- The middle bone of a robot finger, between two hinges. Datum: the lower hinge; y points to the back of the hand, z to the fingertip.
- Lower hinge: sits in a fork 7.2 mm wide, on a 3 mm pivot in two 4 mm bushes, and turns 83°.
- A 1.5 mm thick link drives it by a 2 mm pin, 6 mm long, at y −3.7, z 2.3, with up to 500 N either way.
- A 3 mm return spring hooks on a 2 mm pin at y 2.2, z −3.2.
- The neighbour's own 2 mm pin crosses this part 3.8 mm from the hinge. Seen from here it moves from 85° to 2°, measured from y towards z. A link 1.5 × 2.4 mm runs from it to the fingertip.
- Upper hinge at z 21.5: a tongue 7 mm wide on a 2.5 mm pin, turning 65°.
- Fingers stand 18.5 mm apart.
- 400 a year, indoors.

Two links, a spring and a foreign pin all cross this small bone, so the shape is mostly a matter of keeping their ways apart. I mill it from 7075-T6 and anodise it black.

Below is a tongue 7 mm wide and 5.6 mm in radius. A 2 mm slot takes both links, and widens to 3.5 mm below the hinge for the spring. A curved slot, 2.2 mm wide from 0° to 87°, lets the neighbour's pin pass. It leaves only 0.7 mm of metal on each side at its narrowest, so this is the place to watch.

A 6 mm tunnel gives the second link room to tilt on its way up. Above is a fork with a 7.2 mm gap and cheeks about 2.5 mm thick, in which the tip's pin is pressed.

The drive pin bears on 2 mm of each cheek: 500 / (2 × 4) = 63 MPa. The bone is 13 mm wide at most.

CAD program (CadQuery, mm):

```python
"""Middle phalanx."""

import math
import cadquery as cq

PRESS = 0.02
PIN_D = 2
BUSH_D = 4
TIP_PIN_D = 2.5
COUPLER_PIN = (4.4, 148)
SPRING_PIN = (3.9, -56)
SPRING_SLOT = 3.5
SPRING_SLOT_Z = -1
FLAT, FULL = 2, 2.5  # half width of the flat band on front and back; fullness of the flanks
TONGUE_W, FORK_W, LINK_SLOT = 7, 7.2, 2
FORK_R = 4.4
TONGUE_R = 5.6
TIP_R = 5
SHOULDER_Z = 6.3
NOTCH_Z = 11.3
TUNNEL_D, TUNNEL_Y, TUNNEL_Z = 6, 0.1, 5.8  # the tip link's way through the middle phalanx
MIDDLE_ROOT, MIDDLE_END, SHOULDER_EDGE, TIP_FORK_R = (6.5, -6.1, 6.1), (6.1, -5.6, 5.6), 1.6, 3.9
SLOT_TOP = [(-7, 4.6), (7, 8)]
NOTCH_FLOOR, ANCHOR_R, ANCHOR_SWEEP, ANCHOR_SLOT = 3.8, 3.8, (0, 87), 2.2


def polar(radius, angle):
    return radius * math.cos(math.radians(angle)), radius * math.sin(math.radians(angle))


def steps(a, b, count):
    return [a + (b - a) * k / count for k in range(count + 1)]


def arch(width, height, full, count):
    """Evenly spaced points (-1 to 1, 0 to 1) on half a superellipse of that half width and height."""
    power = 2 / full
    fine = [(-math.copysign(abs(math.cos(t)) ** power, math.cos(t)), abs(math.sin(t)) ** power) for t in steps(0, math.pi, 600)]
    run = [0]
    for a, b in zip(fine, fine[1:]):
        run.append(run[-1] + math.hypot((b[0] - a[0]) * width, (b[1] - a[1]) * height))
    spots = [(sum(r <= s for r in run) - 1, s) for s in steps(0, run[-1], count)[1:-1]]
    return [(-1, 0), *(tuple(a + (b - a) * (s - run[i]) / (run[i + 1] - run[i]) for a, b in zip(fine[i], fine[i + 1])) for i, s in spots), (1, 0)]


def bow(points, way):
    """A spline that leaves its first point along way and comes back against it."""
    points = [cq.Vector(*p) for p in points]
    step = cq.Vector(*way) * (points[1] - points[0]).Length
    return cq.Edge.makeSpline(points, tangents=[step, step * -1], parameters=list(range(len(points))), scale=False)


def oval(z, w, front, back, flat, full=FULL):
    """A digit's section: two full flanks, and between them a flat band on front and back."""
    mid, half = (front + back) / 2, (back - front) / 2
    right, left = [
        bow([(side * (flat + (w - flat) * v), mid + half * u, z) for u, v in arch(half, w - flat, full, 10)[::side]], (side, 0, 0))
        for side in (1, -1)
    ]
    return cq.Wire.assembleEdges([
        right,
        cq.Edge.makeLine(right.endPoint(), left.startPoint()),
        left,
        cq.Edge.makeLine(left.endPoint(), right.startPoint()),
    ])


length = 21.5

# side view (y, z)
side = (
    cq.Workplane("YZ")
    .moveTo(-TONGUE_R, 0)
    .threePointArc((0, -TONGUE_R), (TONGUE_R, 0))
    .lineTo(TONGUE_R, SHOULDER_Z - 1)
    .lineTo(8, SHOULDER_Z + 7)
    .lineTo(8, length - 2)
    .lineTo(FORK_R, length + TIP_FORK_R)
    .lineTo(-FORK_R + 1.2, length + TIP_FORK_R)
    .lineTo(-8, length - 8)
    .lineTo(-8, SHOULDER_Z + 3)
    .lineTo(-TONGUE_R, SHOULDER_Z - 1)
    .close()
    .extrude(10, both=True)
)
for y, z, radius in (
    (-TONGUE_R, SHOULDER_Z - 1, 3.2),
    (-FORK_R + 1.2, length + TIP_FORK_R, 3.5),
    (FORK_R, length + TIP_FORK_R, 2),
):
    side = side.edges(cq.selectors.NearestToPointSelector((0, y, z))).fillet(radius)

loft = cq.Solid.makeLoft([oval(-TONGUE_R - 1, *MIDDLE_ROOT, FLAT), oval(length + FORK_R + 1, *MIDDLE_END, FLAT)])
part = cq.Workplane(obj=loft).intersect(side)

# tongue and shoulders
edge = MIDDLE_ROOT[0] - SHOULDER_EDGE
for s in (-1, 1):
    part = part.cut(
        cq.Workplane("XZ")
        .polyline([
            (s * TONGUE_W / 2, -8),
            (s * TONGUE_W / 2, SHOULDER_Z),
            (s * edge, SHOULDER_Z),
            (s * (edge + 3), SHOULDER_Z + 3),
            (s * (edge + 3), -8),
        ])
        .close()
        .extrude(10, both=True)
    )

# fork
notch = (
    cq.Workplane("XZ", origin=(0, NOTCH_FLOOR, 0))
    .center(0, min(NOTCH_Z, length - TIP_R - FORK_W / 2) + 20)
    .slot2D(40, FORK_W, 90)
    .extrude(NOTCH_FLOOR + 10)
)
fork_back = (
    cq.Workplane("XY")
    .box(FORK_W, 10, TIP_R + 10, centered=(True, False, False))
    .edges("|Y")
    .fillet(1.6)
    .translate((0, 0, length - TIP_R))
)
part = part.cut(notch).cut(fork_back)

# slots for the link and the spring, and the tunnel
link_slot = cq.Workplane("YZ").polyline([*SLOT_TOP, (7, -8), (-7, -8)]).close().extrude(LINK_SLOT / 2, both=True)
spring_slot = (
    cq.Workplane("XY", origin=(0, 0, -8))
    .box(SPRING_SLOT, 14, SPRING_SLOT_Z + 8, centered=(True, True, False))
)
tunnel = cq.Workplane("XY", origin=(0, TUNNEL_Y, TUNNEL_Z)).circle(TUNNEL_D / 2).extrude(length - TUNNEL_Z)
part = part.cut(link_slot).cut(spring_slot).cut(tunnel)

# curved slot for the tip anchor
start, end = ANCHOR_SWEEP
middle = (start + end) / 2
inner, outer = ANCHOR_R - ANCHOR_SLOT / 2, ANCHOR_R + ANCHOR_SLOT / 2
start_cap = cq.Vector(*polar(ANCHOR_R, start)) + cq.Vector(*polar(ANCHOR_SLOT / 2, start - 90))
end_cap = cq.Vector(*polar(ANCHOR_R, end)) + cq.Vector(*polar(ANCHOR_SLOT / 2, end + 90))
anchor_slot = (
    cq.Workplane("YZ")
    .moveTo(*polar(outer, start))
    .threePointArc(polar(outer, middle), polar(outer, end))
    .threePointArc((end_cap.x, end_cap.y), polar(inner, end))
    .threePointArc(polar(inner, middle), polar(inner, start))
    .threePointArc((start_cap.x, start_cap.y), polar(outer, start))
    .close()
    .extrude(TONGUE_W / 2, both=True)
)
part = part.cut(anchor_slot)

# bush and pins
bush = cq.Workplane("YZ").circle(BUSH_D / 2).extrude(10, both=True)
pins = (
    cq.Workplane("YZ")
    .pushPoints([polar(*COUPLER_PIN), polar(*SPRING_PIN)])
    .circle(PIN_D / 2)
    .extrude(10, both=True)
)
tip_pin = cq.Workplane("YZ").center(0, length).circle((TIP_PIN_D - PRESS) / 2).extrude(10, both=True)

result = part.cut(bush).cut(pins).cut(tip_pin)
```
